One straight piece turns a pump wheel in water from a motor above it, at about 1,450 rpm and 0.04 Nm, and we need 50,000 a year. From its lower end, two bearings of 8 mm bore and 7 mm width sit at 108.6 and 162 mm, and a 24 mm rotor stack with a bore of 8.00 to 8.05 mm starts at 130.5 mm, pushed on from above; a spring pushes the lower bearing up with 60 N, and that force has to reach the upper bearing's underside through the shaft. The wheel's socket covers the lowest 16 mm, matches a flat 3 mm from the axis, and is held by an M3 screw that enters the end by 5.5 mm; the wheel works about 12 mm below that end.

Strength hardly matters here: 0.04 Nm puts 16T/πd³ = 1 MPa into the thinnest 6 mm section. Stiffness does, because the wheel hangs about 124 mm below the lower bearing. At 8 mm diameter, 1 N sideways moves it 0.02 mm.

I cut it to 169 mm from ground h6 bar in stainless 303, which resists the water and machines easily. The bar's own surface serves as both bearing seats, so nothing needs grinding. A rolled knurl, 8.08 to 8.18 mm across, bites in the rotor's bore, while the plain bar above it lets the rotor pass.

Two grooves, 0.75 mm wide and 6 mm across at the bottom, take retaining clips: one above the lower bearing, one below the upper. Through them the spring's force travels up the shaft. At the foot are an 18 mm flat and an M3 thread 7.5 mm deep.

The part in CadQuery (millimetres):

```python
"""Shaft."""

import cadquery as cq

SHAFT_D = 8
BEARING_W = 7
CLIP_GROOVE_D = 6
CLIP_T = 0.7
WAVE_FITTED = 1.6
M3 = 3
M3_CORE = 2.5
COVER_WALL = 2
FLOOR_Z = 7
LIP_H = 9
FLANGE_Z = 94
FLANGE_H = 19
VANE_GAP = 1
HUB_H = 35
SOCKET_H = 16
FLAT_X, FLAT_L = 3, 18
SHEET = 1.5
LOWER_H = 45
LOWER_SEAT = 18
LOWER_POCKET_Z = 3.5
UPPER_POCKET_Z = 20.5
LAMINA_T, LAMINAE = 0.5, 48  # electrical steel, each sheet insulated from the next
STACK = LAMINA_T * LAMINAE
KNURL_D = 8.08
BODY_AT = FLOOR_Z + COVER_WALL + LIP_H  # from here to CLIPS_AT, heights are above the pump's lowest point
BRACKET_AT = BODY_AT + FLANGE_Z + FLANGE_H
LOWER_AT = BRACKET_AT + SHEET
STACK_AT = LOWER_AT + LOWER_H - LOWER_SEAT
UPPER_AT = LOWER_AT + LOWER_H
IMPELLER_AT = FLOOR_Z + COVER_WALL + VANE_GAP
SHAFT_AT = IMPELLER_AT + HUB_H - SOCKET_H
BEARINGS_AT = (LOWER_AT + LOWER_POCKET_Z + WAVE_FITTED, UPPER_AT + UPPER_POCKET_Z - BEARING_W)
CLIPS_AT = (BEARINGS_AT[0] + BEARING_W, BEARINGS_AT[1] - CLIP_T)
SHAFT_L = BEARINGS_AT[1] + BEARING_W - SHAFT_AT
GROOVE_W = CLIP_T + 0.05
GROOVES = (CLIPS_AT[0] - SHAFT_AT - 0.05, CLIPS_AT[1] - SHAFT_AT)
KNURL = (STACK_AT - SHAFT_AT - 1, STACK_AT - SHAFT_AT + STACK + 1)
FOOT_THREAD, FOOT_DRILL, FOOT_SINK = 7.5, 10, 3.6  # M3 for the impeller's screw


def turned(*corners):
    """Revolves a section of corners (r, z) about an upright axis."""
    return cq.Workplane("XZ").polyline(corners).close().revolve(360, (0, 0), (0, 1))


r, knurl, groove = SHAFT_D / 2, KNURL_D / 2, CLIP_GROOVE_D / 2
low, high = ([(r, z), (groove, z), (groove, z + GROOVE_W), (r, z + GROOVE_W)] for z in GROOVES)
shaft = turned((0, 0), (r - 0.5, 0), (r, 1), *low, (r, KNURL[0] - 0.5), (knurl, KNURL[0]), (knurl, KNURL[1]),
               (r, KNURL[1] + 0.5), *high, (r, SHAFT_L - 1), (r - 0.5, SHAFT_L), (0, SHAFT_L))
foot = turned((0, 0), (FOOT_SINK / 2, 0), (M3 / 2, 0.5), (M3 / 2, FOOT_THREAD), (M3_CORE / 2, FOOT_THREAD),
              (M3_CORE / 2, FOOT_DRILL - 0.75), (0, FOOT_DRILL))
flat = cq.Workplane("XY", origin=(FLAT_X, 0, 0)).box(SHAFT_D, SHAFT_D, FLAT_L, centered=(False, True, False))

result = shaft.cut(foot).cut(flat)
```
